A robot's electrical cabinet has an opening 610 mm wide and 278 mm high on each long side, and this door closes one half of it, flush with the outer face; a second door with a latch closes the other half. Measured from the opening's hinge-side edge and its mid height, two hinges take M5 screws 17.5 mm in, at 86 mm above and below. A fitter fixes the door from inside with M4 screws whose ends stand in holes in the frame rails above and below, 284 mm from the same edge and 8.25 mm behind the outer face. The other door's latch turns behind this door's free edge, 15.8 mm behind the outer face. Sponge strips 4 mm wide and 3 mm thick must seal the edges against oily dust. An earth strap is clamped inside the door on the lower hinge's M5 screw. 600 a year are needed.

The door has to be stiff, flat outside and deep enough at its edge for the latch. I cut it by laser from 1.5 mm steel and fold all four edges back by 15 mm. The folds stiffen the panel, give the sponge strips a surface, and end 0.8 mm short of the latch, so it turns freely. At 600 a year this needs no press tool.

The leaf is 302 x 274 mm. That leaves 2 mm all round, and the 3 mm sponge is squeezed by a third. Thread cut in 1.5 mm sheet would strip, so the holes take pressed-in nuts: two of 6.4 mm for M5 at the hinges, 15.5 mm from the door's edge, and one of 5.4 mm for M4 in the upper and lower folds, 20 mm from the free edge. The folds alone don't close the corners: each would keep a hole about 1.5 mm square into the cabinet, in front of the sponge strips, and oily dust would get in there. So all four corners are welded shut over the full 15 mm and ground flush. Powder coating protects the steel. The nuts are pressed into the bare sheet before it, and all four are masked, so that their threads stay clear and the earth strap has metal contact on the lower hinge nut.

The part in OpenSCAD (millimetres):

```openscad
// Plain door. Its outer face lies on y = 0 with the inside toward +Y, and its middle on x = 0, z = 0.
// The hinges are on the -X side, where the opening's edge lies at x = -153.

$fn = 96;
eps = 0.01;

CLINCH_D4 = 5.4;
CLINCH_D5 = 6.4;
CAB_L = 750;
CAB_H = 418;
POST = 70;
RAIL_H = 70;
LONG_L = CAB_L - 2 * POST;
OPENING_H = CAB_H - 2 * RAIL_H;
SHEET = 1.5;
DOOR_GAP = 2;
DOOR_DEEP = 15;
DOOR_W = LONG_L / 2 - 1.5 * DOOR_GAP;
DOOR_H = OPENING_H - 2 * DOOR_GAP;
HINGE_ZS = [-86, 86];
DOOR_BOLT_AT = [21, 8.25];

// Section across the leaf, with its two front corners rounded.
module section(half, front, back, r) {
    hull() {
        for (side = [-1, 1])
            translate([side * (half - r), front + r])
                circle(r);
        translate([-half, front + r])
            square([2 * half, back - front - r]);
    }
}

// The leaf and the room in it, at this depth under its skin, with front edges as round as the bends.
module closed_body(inset, back = DOOR_DEEP) {
    r = 2 * SHEET - inset;
    intersection() {
        linear_extrude(DOOR_H + 2, center = true)
            section(DOOR_W / 2 - inset, inset, back, r);
        rotate([0, 90, 0])
            linear_extrude(DOOR_W + 2, center = true)
                section(DOOR_H / 2 - inset, inset, back, r);
    }
}

difference() {
    closed_body(0);
    closed_body(SHEET, DOOR_DEEP + eps);

    for (z = HINGE_ZS)
        translate([POST / 4 - DOOR_GAP - DOOR_W / 2, -eps, z])
            rotate([-90, 0, 0])
                cylinder(d = CLINCH_D5, h = SHEET + 2 * eps);

    // its two bolts stand in the rails
    for (side = [-1, 1])
        translate([DOOR_W / 2 + DOOR_GAP / 2 - DOOR_BOLT_AT[0], DOOR_BOLT_AT[1], side * (DOOR_H - SHEET) / 2])
            cylinder(d = CLINCH_D4, h = SHEET + 2 * eps, center = true);
}
```
